Two folding blades are driven by a drone's motor through this hub. Heights are from the motor's top.

- Motor: four M4 threads at (±10, ±15) mm, and in the middle a shaft head 15.94 mm across and 3 mm high.
- Blades: pivots 34 mm either side of the axis. Each root is 22 mm wide with a round end, and turns on a steel sleeve, 10 mm outside and 16 mm long with 0.3 mm chamfers at its ends, clamped by an M5 bolt from above.
- Root, washers and spring take 12.8 mm of the sleeve's length. A plate across the top seats the sleeves' upper ends and shares their load.
- Blades must stop when folded 100° either way.
- At 4650 rpm each blade pulls outward with 2.18 kN; the pair lifts 185 N.
- Balance matters. 2,400 a year, in spray.

The blade's pull must reach the hub without loosening its bolt. Each sleeve therefore sits 1.6 mm deep in a 10 mm seat. The sleeve's chamfer leaves 1.3 mm of that to bear. With the top plate taking half, 1,090 N on 10 x 1.3 mm is 84 MPa, modest for 6061-T6. The M5 bolt only clamps.

The hub is milled from flat bar in two set-ups. A 46 mm disc, 6 mm thick, takes the four motor screws; a bar 22 mm wide and 9 mm thick carries the pivots. The 16 mm bore centres it on the shaft head.

For the folding stop I leave a post in the middle, 41.8 x 22 mm. Its corners meet the flanks of the blade roots at 100°, so no extra pins are needed. It is hollowed to walls of about 3 mm, and ends 0.3 mm under the top plate, so that the plate rests on the sleeves alone. Both halves are alike, which keeps the balance.

The model, in CadQuery:

```python
"""Propeller hub."""

import math
import cadquery as cq

CLEAR_M4 = 4.5
SHAFT_HEAD_D = 16
SHAFT_HEAD_H = 3
PIVOT_R, PIVOT_D, BLADE_FOLD = 34, 10, 100
HUB_D = 46
HUB_W = 22
HUB_T = 6
HUB_ARM_T = 9
WASHER_T = 1
HUB_POCKET = (36, 16, 4.5)  # length, width and corner of the hollow in the hub's post
SLEEVE_L, SPRING_H = 16, 0.8  # each blade turns on a steel sleeve that its bolt clamps between hub and plate, under a disc spring
HUB_SCREWS = [(x, y) for x in (-10, 10) for y in (-15, 15)]
ROOT_W = 22
ROOT_T = 10
BLADE_STACK = ROOT_T + 2 * WASHER_T + SPRING_H
PILOT_DEPTH, HUB_PLATE_Z = (SLEEVE_L - BLADE_STACK) / 2, HUB_ARM_T + BLADE_STACK
HUB_POST_H = HUB_PLATE_Z - 0.3
HUB_POST_L = 2 * round(PIVOT_R - (ROOT_W / 2 - HUB_W / 2 * math.cos(math.radians(BLADE_FOLD))) / math.sin(math.radians(BLADE_FOLD)), 2)
HUB_BLEND = 4.5


def arms(height):
    return cq.Workplane("XY").slot2D(2 * PIVOT_R + HUB_W, HUB_W).extrude(height)


def in_corner(edge):
    c = edge.Center()
    return 15 < abs(c.x) < HUB_D / 2 and abs(abs(c.y) - HUB_W / 2) < 0.01


length, width, corner = HUB_POCKET
pocket = (
    cq.Workplane("XY", origin=(0, 0, HUB_T))
    .rect(length, width)
    .extrude(HUB_POST_H)
    .edges("|Z")
    .fillet(corner)
)

hub = (
    cq.Workplane("XY")
    .circle(HUB_D / 2)
    .extrude(HUB_T)
    .union(arms(HUB_T))
    .edges("|Z")
    .filter(in_corner)
    .fillet(HUB_BLEND)
    .union(arms(HUB_ARM_T))
    .union(cq.Workplane("XY").rect(HUB_POST_L, HUB_W).extrude(HUB_POST_H))  # its corners stop the folded blades
    .cut(pocket)
    .cut(cq.Workplane("XY").circle(SHAFT_HEAD_D / 2).extrude(SHAFT_HEAD_H + 0.5))
    .copyWorkplane(cq.Workplane("XY", origin=(0, 0, HUB_T)))
    .pushPoints(HUB_SCREWS)
    .hole(CLEAR_M4)
    .copyWorkplane(cq.Workplane("XY", origin=(0, 0, HUB_ARM_T)))
    .pushPoints([(-PIVOT_R, 0), (PIVOT_R, 0)])
    .cboreHole(5, PIVOT_D, PILOT_DEPTH)
)

result = hub
```
